We need the seat for a small relief valve in an aluminium hydraulic block. A 5 mm steel ball, pressed by a spring, closes it and must lift at 27 bar, when the spring pushes with 23 N. The spring can be set up to 30 bar. The valve passes 0.85 l/min each time the door reaches its end, so the ball chatters and lands often.

The ball lies in a blind room of 7.2 mm bore. From its floor a reamed 6 mm hole, 5 mm deep, leads on to the pressure feed. For the spring's setting to hold, the ball's seating edge must stand 1.2 mm above that floor. Two go in each operator, 5,000 a year in all.

The spring force fixes the opening: 23 N at 2.7 N/mm² is 8.5 mm², a 3.3 mm bore. Cast aluminium would soon be hammered out of round by the ball, so the edge is on a separate insert of C360 brass, turned from bar. The edge is faced and reamed in one chucking, which keeps it square to the bore and sharp.

The shank is 0.05 mm over the 6 mm hole and holds by its press fit over 3.2 mm of length, behind a tapered nose that starts it. A 7 mm collar, 1.2 mm thick, lands on the floor. It sets the height of the edge without measuring and takes the ball's blows. The shank's wall is 1.35 mm, enough to press in without closing the bore much.

CAD program (FreeCAD, mm):

```python
"""Relief seat. z = 0 is the seating edge, 1.2 above the floor of the ball's room; z points to the ball."""

import FreeCAD as App
import Part
from FreeCAD import Vector

PASSAGE = 3.3  # the bore, whose edge the ball closes
RELIEF_ROOM = 7.2
INSERT_D, INSERT_COLLAR, INSERT_L = 6, 1.2, 5.2  # the relief valves' brass seats
INSERT_OUTSIDE = [(INSERT_D - 0.6, -INSERT_L), (INSERT_D + 0.05, 0.8 - INSERT_L), (INSERT_D + 0.05, -INSERT_COLLAR), (RELIEF_ROOM - 0.2, -INSERT_COLLAR), (RELIEF_ROOM - 0.2, 0)]


def turned(profile, inside):
    """Revolves a profile about z, down to a second profile."""
    points = [Vector(d / 2, 0, z) for d, z in [*profile, *inside[::-1]]]
    section = Part.Face(Part.makePolygon(points + points[:1]))
    return section.revolve(Vector(0, 0, 0), Vector(0, 0, 1), 360)


result = turned(INSERT_OUTSIDE, [(PASSAGE, -INSERT_L), (PASSAGE, 0)])
Part.show(result)
```
